This is the outer half of a toy robot's right forearm, which a child bends, and which carries a 25 g dart launcher that comes off. Lengths run from the elbow axis towards the hand, depths outward from the split.

- Upper arm: 16 wide, its side at depth 7.3, with a 5.6 mm cross hole. It bends from 0 to 70° and must stop there.
- Elbow friction ring: 5.5 mm bore, 1.5 cord, squeezed to about 1.15 against that side.
- Inner half: a 5.15 mm socket on the elbow axis, 7.35 to 8.15 beyond the split, and a screw hole 9 mm behind the centreline at length 33.4, in a 4.2 mm recess 1.3 deep at the split; 2.3 × 8 screws.
- Hand: 9 mm stem at length 42; its 13 mm flange starts 2.75 inside. A 1.5 mm ring between is squeezed to 1.15.
- Launcher tab: 3.6 × 11.8, 12.6 deep, at length 16, from a seat at depth 19.4. Its window, 5.8 wide, lies 8.8 to 11.0 below the seat.
- 100,000 a year.

Three joints meet in this half, and two must hold by friction alone. It is an ABS shell with 1.6 mm walls, moulded off the split.

The elbow pin is part of the moulding: 5.4 mm across at its root and 5.04 at its end, it passes through the upper arm into the other half's socket, and a screw in its end ties the halves together right at the joint. A boss behind it squeezes the rubber ring. The slot for the upper arm ends at 0 and 70°, so its edges are the stops.

At the wrist the end wall is 1.6 mm thick, which leaves 2.75 − 1.6 = 1.15 mm for that ring. A ramp leads the ring in as the halves close.

The launcher's slot is 3.8 × 12 mm. Two jaws, 5 wide and 1.05 thick, click into the tab's window by 0.45 mm each. They are about 8 mm long, so they bend by 1.5 × 1.05 × 0.45/8² = 1.1 % strain. Their barbs slope 45° behind, so a firm pull frees the launcher.

The model, in build123d:

```python
"""Right forearm outer. Z is the elbow axis, outward from the split; the hand lies toward -Y, the forearm's back toward +X until the last line mirrors it to -X."""

import math
from bisect import bisect
from functools import cache
from build123d import *

WALL = 1.6
DRAFT, PIN_DRAFT, SHUT_OFF = 1.5, 0.7, 3  # of walls, of pins, and where the mould's halves shut on each other, as beside an opening
PLAY = 0.2  # on the diameter of a running fit
PEG_D = 3.0
PILOT_D, CLEAR_D, BOSS_D, WELL_D, TUBE_D = 1.8, 2.6, 4.8, 5.0, 7.6
SPIGOT_D, SPIGOT_H = 4.0, 1.2  # each screw boss locates in the tube of the other half
SCREW_SEAT = SPIGOT_H + 0.1 + WALL
ELBOW_RANGE = (0, 70)
WRIST = -42  # along the forearm from the elbow
FOREARM = {1: ((WRIST + 5, 13.5, 14.5, 6, 5), (-27, 16, 17, 7, 5), (-14, 18, 18.8, 8, 5), (0, 17, 18.8, 7, 4), (9, 14, 17.5, 6, 4), (15, 9.8, 14.5, 3, 3)),
           -1: ((WRIST + 5, 13.5, 13.5, 6, 6), (-27, 16, 14.3, 8, 7), (-14, 18, 15.3, 8, 7), (0, 17, 15.3, 6, 6), (9, 14, 14, 6, 4), (15, 9.8, 10.5, 3, 2))}
CUFF = ((WRIST, 16.3, 16.8, 8, 8), (WRIST + 6, 16.8, 17.2, 8, 8), (WRIST + 9, 14.6, 15.2, 7, 7))
RING_CORD, RING_GAP = 1.5, 1.2  # friction rings of 50 Shore A at neck (greased), elbows and wrists
ARM_W = 16
ARM_T = 14.6
ELBOW_HUB_D, ELBOW_HUB_H = 22, 17.8
FOREARM_PLATE, FOREARM_PLATE_H = [(-22, -19.5), (-15.5, -18), (-8, -11), (-6, 11), (-22, 11)], 12.4
CUFF_SCREW, WRIST_D, ELBOW_PIN_D = (9, WRIST + 8.6), 9, 5.4
MOUNT = (0, -16)
MOUNT_SIZE = (3.8, 12)
MOUNT_H = 19.4
BARB_H, BARB, JAW_T, JAW_W = 9, 0.45, 1.05, 5  # two jaws in the slot click into a window of the tab


def tan(angle):
    return math.tan(math.radians(angle))


def polar(r, angle, about=(0, 0)):
    return about[0] + r * math.cos(math.radians(angle)), about[1] + r * math.sin(math.radians(angle))


def inset(points, by):
    """The polygon with all its sides moved in."""
    pairs = list(zip(points, [*points[1:], points[0]]))
    way = math.copysign(1, sum(a[0] * b[1] - a[1] * b[0] for a, b in pairs))
    normals = [Vector(a[1] - b[1], b[0] - a[0]).normalized() * way for a, b in pairs]
    moved = [Vector(*p) + (m + n) * (by / (1 + m.dot(n))) for p, m, n in zip(points, [normals[-1], *normals], normals)]
    return [(p.X, p.Y) for p in moved]


def prism(points, h0, h1, draft=1.0, at=None):
    """A drafted prism with this outline at height `at`; a positive draft narrows it upward."""
    at = h0 if at is None else at
    return Solid.make_loft([Wire.make_polygon([(u, v, h) for u, v in inset(points, (h - at) * tan(draft))]) for h in (h0, h1)], ruled=True)


def slab(u0, u1, v0, v1, h0, h1, draft=0.0, at=None):
    return prism([(u0, v0), (u1, v0), (u1, v1), (u0, v1)], h0, h1, draft, at)


def rib(u0, u1, v0, v1, h0=-2, h1=50):
    """A rib that hangs from the wall, with this size at the parting."""
    return slab(u0, u1, v0, v1, h0, h1, -0.6, 0)


def post(place, d, h0, h1, draft=0.0, at=None):
    """A round post, d across at height `at`; a positive draft narrows it upward."""
    r0, r1 = (d / 2 - (h - (h0 if at is None else at)) * tan(draft) for h in (h0, h1))
    base = Plane((*place, h0))
    return Solid.make_cone(r0, r1, h1 - h0, base) if draft else Solid.make_cylinder(r0, h1 - h0, base)


def turned(profile):
    """The (r, z) profile revolved about Z."""
    return Solid.revolve(Face(Wire.make_polygon([(r, 0, z) for r, z in profile])), 360, Axis.Z)


def lying(profile, start, angle, arc=360):
    """The (r, along) profile revolved about a line in the parting face, from `start` toward `angle`; an arc of 180 gives the upper half."""
    side = 1 if arc < 360 else 1j
    face = Face(Wire.make_polygon([(s, r * side.real, -r * side.imag) for r, s in profile]))
    return Pos(*start) * Rot(0, 0, angle) * Solid.revolve(face, arc, Axis.X)


def across(points, u0, u1):
    """The (v, h) outline drawn along u."""
    return Solid.extrude(Face(Wire.make_polygon([(u0, v, h) for v, h in points])), (u1 - u0, 0, 0))


def along(points, v0, v1):
    """The (u, h) outline drawn along v."""
    return Solid.extrude(Face(Wire.make_polygon([(u, v0, h) for u, h in points])), (0, v1 - v0, 0))


def row_at(rows, v, ruled):
    """The section at v, on curves through the rows that never overshoot them."""
    k = min(max(bisect([r[0] for r in rows], v) - 1, 0), len(rows) - 2)
    rates = [[(q - p) / (b[0] - a[0]) for p, q in zip(a, b)] for a, b in zip(rows, rows[1:])]
    slopes = [rates[0], *([2 * p * q / (p + q) if p * q > 0 else 0 for p, q in zip(a, b)] for a, b in zip(rates, rates[1:])), rates[-1]]
    step = rows[k + 1][0] - rows[k][0]
    t = (v - rows[k][0]) / step
    if ruled or not 0 <= t <= 1:
        return [a + (b - a) * t for a, b in zip(rows[k], rows[k + 1])]
    return [(1 + 2 * t) * (1 - t) ** 2 * a + t * (1 - t) ** 2 * step * p + t * t * (3 - 2 * t) * b + t * t * (t - 1) * step * q
            for a, b, p, q in zip(rows[k], rows[k + 1], slopes[k], slopes[k + 1])]


def section(row, soft, drafts, leans, base, place):
    """Flank, bevel, crown, bevel and flank as five arcs. soft: 0 leaves them flat, 1 blends them."""
    _, u0, u1, h, a0, d0, a1, d1, fall = row
    in0, in1 = (min((h - d - base) * tan(draft + lean), 0.6 * a) for d, a, draft, lean in zip((d0, d1), (a0, a1), drafts, leans))
    corners = [Vector(u0, base), Vector(u0 + in0, h - d0), Vector(u0 + a0, h), Vector(u1 - a1, h - fall), Vector(u1 - in1, h - d1), Vector(u1, base)]
    sides = [b - a for a, b in zip(corners, corners[1:])]
    heads = [math.atan2(s.Y, s.X) for s in sides]
    turns = [max(a - b, 0.02) * soft for a, b in zip(heads, heads[1:])]
    shares = [0.15, 0.65, 0.35, 0.85]
    starts = [max(math.radians(90 - drafts[0]) - heads[0], 0.003), *(t * (1 - s) for t, s in zip(turns, shares))]
    ends = [*(t * s for t, s in zip(turns, shares)), max(heads[-1] + math.radians(90 - drafts[1]), 0.003)]
    arcs = []
    for a, side, head, p, q in zip(corners, sides, heads, starts, ends):
        p, q = min(p, 3 * q), min(q, 3 * p)
        reach = side.length * math.sin(q) / math.sin(p + q) if soft else 0
        arcs.append([a, a + Vector(math.cos(head + p), math.sin(head + p)) * reach, a + side] if soft else [a, a + side])
    crown = max((1 - t) ** 2 * arcs[2][0].Y + 2 * t * (1 - t) * arcs[2][1].Y + t * t * arcs[2][-1].Y for t in (0, 0.25, 0.5)) if soft else h
    arcs = [[place(p.X, base + (p.Y - base) * (h - base) / (crown - base)) for p in arc] for arc in arcs]
    return Wire([*(Edge.make_bezier(*arc) if soft else Edge.make_line(*arc) for arc in arcs), Edge.make_line(arcs[-1][-1], arcs[0][0])])


@cache
def skin(rows, wall=0.0, soft=0.4, leans=(3, 3), ruled=False, swap=False, past=(0, 0)):
    """Half a limb, lofted through its rows. A wall gives the room inside it, a negative one a raised layer.
    past: how far the room runs out of each end. swap: the rows run along u."""
    rows = [(r[0], -r[1], r[1], *r[2:], *r[3:], 0) if len(r) == 5 else (*r, 0)[:9] for r in rows]
    v0, v1 = rows[0][0] + (-past[0] or wall), rows[-1][0] - (-past[1] or wall)
    steps = [k / 15 for k in range(16)]
    stations = [v0, *(r[0] for r in rows[1:-1]), v1] if ruled else [v0 + (v1 - v0) * (t - 0.09 * math.sin(2 * math.pi * t)) for t in steps]
    wires = []
    for v in stations:
        row, reach = row_at(rows, v, ruled), 1.5
        slopes = [min(math.hypot(1, (b - a) / (2 * reach)), 2.2) for a, b in zip(row_at(rows, v - reach, ruled)[1:4], row_at(rows, v + reach, ruled)[1:4])]
        u0, u1, h = row[1] + wall * slopes[0], row[2] - wall * slopes[1], row[3] - wall * slopes[2]
        wide, high = (u1 - u0) / (row[2] - row[1]), h / row[3]
        row = (v, u0, u1, h, row[4] * wide, row[5] * high, row[6] * wide, row[7] * high, row[8] * high)
        tilt = tan(DRAFT) * (1 - 2 * (v - v0) / (v1 - v0))
        place = lambda u, z: (v + z * tilt, u, z) if swap else (u, v + z * tilt, z)
        wires.append(section(row, soft, [DRAFT * s for s in slopes[:2]], leans, -1 if wall > 0 else 0, place))
    return Solid.make_loft(wires, ruled=ruled)


def ring_way(v0, d, v1):
    """A bearing's notch in a wall from v0 to v1, with the ramp and the chamfer that lead the wall in under a friction ring."""
    r = d / 2
    bearing = lying([(0, v0 - 1.2), (r, v0 - 1.2), (r, v1 - 0.35), (r + 0.7, v1 + 0.35), (0, v1 + 0.35)], (0, 0), 90)
    return bearing, across([(v1 - 0.75, -1.2), (v1 + 0.3, -1.2), (v1 + 0.3, 3.6)], -r - RING_CORD - 0.4, r + RING_CORD + 0.4)


def top_of(body, place):
    """The height of the body's surface over a place."""
    return max(p.Z for p, _ in body.find_intersection_points(Axis((*place, 0), (0, 0, 1))))


def cut(*tools):
    add([s for tool in tools for s in tool.solids()], mode=Mode.SUBTRACT, clean=False)


def join(*bodies):
    add([s for body in bodies for s in body.solids()], clean=False)


def boss(place, h0=-2, d=BOSS_D):
    return post(place, d, h0, 50, -PIN_DRAFT, max(h0, 0))


def pilot(place, h1, h0=-3):
    """The hole in which a screw forms its thread."""
    return post(place, PILOT_D, h0, h1, PIN_DRAFT, max(h0, -1) + 4)


def spigot(place):
    return turned([(0, -SPIGOT_H), (SPIGOT_D / 2 - 0.3, -SPIGOT_H), (SPIGOT_D / 2, 0.3 - SPIGOT_H), (SPIGOT_D / 2, 0.5), (0, 0.5)]).moved(Pos(*place))


def tube(place):
    return boss(place, d=TUBE_D)


def well(place):
    return post(place, WELL_D, SCREW_SEAT, 50, -PIN_DRAFT)


def screw_way(place):
    """The recess for the other half's spigot and the screw's clearance hole."""
    r = (SPIGOT_D + PLAY) / 2
    return turned([(0, -3), (r, -3), (r, SPIGOT_H + 0.1), (CLEAR_D / 2, SPIGOT_H + 0.1), (CLEAR_D / 2, SCREW_SEAT + 0.5), (0, SCREW_SEAT + 0.5)]).moved(Pos(*place))


def peg(place, h0, h1, d=PEG_D, length=4):
    """A peg with a lead-in at its lower end, d across at its root."""
    r0, r1 = (d / 2 + (h - h0 - length) * tan(PIN_DRAFT) for h in (h0, h1))
    return turned([(0, h0), (r0 - 0.3, h0), (r0, h0 + 0.3), (r1, h1), (0, h1)]).moved(Pos(*place))


def shell(outside, inside):
    with BuildPart() as piece:
        join(outside)
        cut(inside)
    return piece.part


def forearm(half, wall=0.0):
    return skin(FOREARM[half], wall, 0.35, past=(bool(wall), 0))


def cuff(wall=0.0):
    return skin(CUFF, wall, 0.7, (6, 6), True)


def elbow_pin(top, d=ELBOW_PIN_D):
    """It stands in the outer half, passes through the upper arm and is screwed to the inner half."""
    return peg((0, 0), -ARM_T / 2 - 0.75, top, d, ARM_T)


def jaws(top):
    """The mount's two jaws; `top` is their outline over the barb."""
    face = MOUNT_SIZE[0] / 2
    tip = face - PLAY / 2 - BARB
    one = along([(tip, BARB_H - 0.15), (face - 0.05, BARB_H - 0.65), (face + JAW_T, BARB_H - 0.65), *top, (tip, BARB_H + 0.1)], -4, 4) & slab(-9, 9, -JAW_W / 2, JAW_W / 2, 0, 25, -SHUT_OFF, BARB_H)
    return [Pos(*MOUNT) * jaw for jaw in (one, one.mirror(Plane.YZ))]


@cache
def forearm_outside(half):
    r, h, face, pin, (wide, long) = ELBOW_HUB_D / 2, ELBOW_HUB_H, ARM_T / 2 + 0.05, elbow_pin(0.5), (size / 2 for size in MOUNT_SIZE)
    with BuildPart() as body:
        join(forearm(half))
        join(cuff(), forearm(half, -1.0) & prism(FOREARM_PLATE, 0, FOREARM_PLATE_H, 3))
        if half > 0:
            join(slab(-7, 7, -25, -6, 16.6, MOUNT_H, 12, MOUNT_H), spigot(CUFF_SCREW), pin)
            cut(post((0, 0), 5, face + RING_GAP + 2, 25, -0.6), (Pos(*MOUNT) * slab(-wide, wide, -long, long, BARB_H, 25, -0.6)).cut(*jaws([(wide + JAW_T, BARB_H + 2.4)])))
        else:
            join(turned([(0, 10), (r + 0.3, 10), (r, h - 1.8), (8, h), (6.4, h), (5.6, h - 0.8), (0, h - 0.8)]))
            cut(well(CUFF_SCREW), post((0, 0), WELL_D, face + 0.8 + WALL, 25, -0.6))
    return body.part


@cache
def forearm_inside(half):
    face, (wide, long), reach = ARM_T / 2 + 0.05, (size / 2 for size in MOUNT_SIZE), ARM_W / 2
    first, last = ELBOW_RANGE  # the slot's ends stop the upper arm
    slot = [polar(reach, first), polar(30, first + 90, polar(reach, first)), polar(32, 90 + last / 2), polar(30, last + 90, polar(-reach, last)), polar(-reach, last)]
    with BuildPart() as body:
        join(forearm(half, WALL))
        join(cuff(WALL))
        join(prism(slot, -1.5, face + 0.3, 1, 0), *ring_way(WRIST, WRIST_D + PLAY, WRIST + WALL))
        if half > 0:
            room = slab(-wide - 2.9, wide + 2.9, -long - 1, long + 1, 0, 30, 0.6, BARB_H) & slab(-9, 9, 1 - long, long - 1, -1, 31, SHUT_OFF, BARB_H)
            cut(boss((0, 0), face + RING_GAP - 0.1, 9.2), elbow_pin(12, ELBOW_PIN_D - 0.02), boss(CUFF_SCREW),
                Pos(*MOUNT) * (rib(-wide - 4.2, wide + 4.2, -long - 1.9, long + 1.9, BARB_H - 1) - room))  # a closed box round the jaws
            join(pilot(CUFF_SCREW, top_of(forearm(half, WALL), CUFF_SCREW) - 0.6), post((0, 0), PILOT_D, -10, face, PIN_DRAFT, -5))
            join(Pos(*MOUNT) * slab(-wide, wide, -long, long, 5, BARB_H, 8, BARB_H))
            cut(*jaws([(wide + JAW_T + 0.12, MOUNT_H), (0.5, MOUNT_H), (0.5, BARB_H + 0.1)]))
        else:
            cut(boss((0, 0), face, 9), tube(CUFF_SCREW))
            join(screw_way(CUFF_SCREW), post((0, 0), ELBOW_PIN_D - 0.25, 5, face + 0.8), post((0, 0), CLEAR_D, 5, 12))
    return body.part


@cache
def forearm_shell(half):
    return shell(forearm_outside(half), forearm_inside(half))


piece = forearm_shell(1)

result = mirror(piece, Plane.YZ)
```
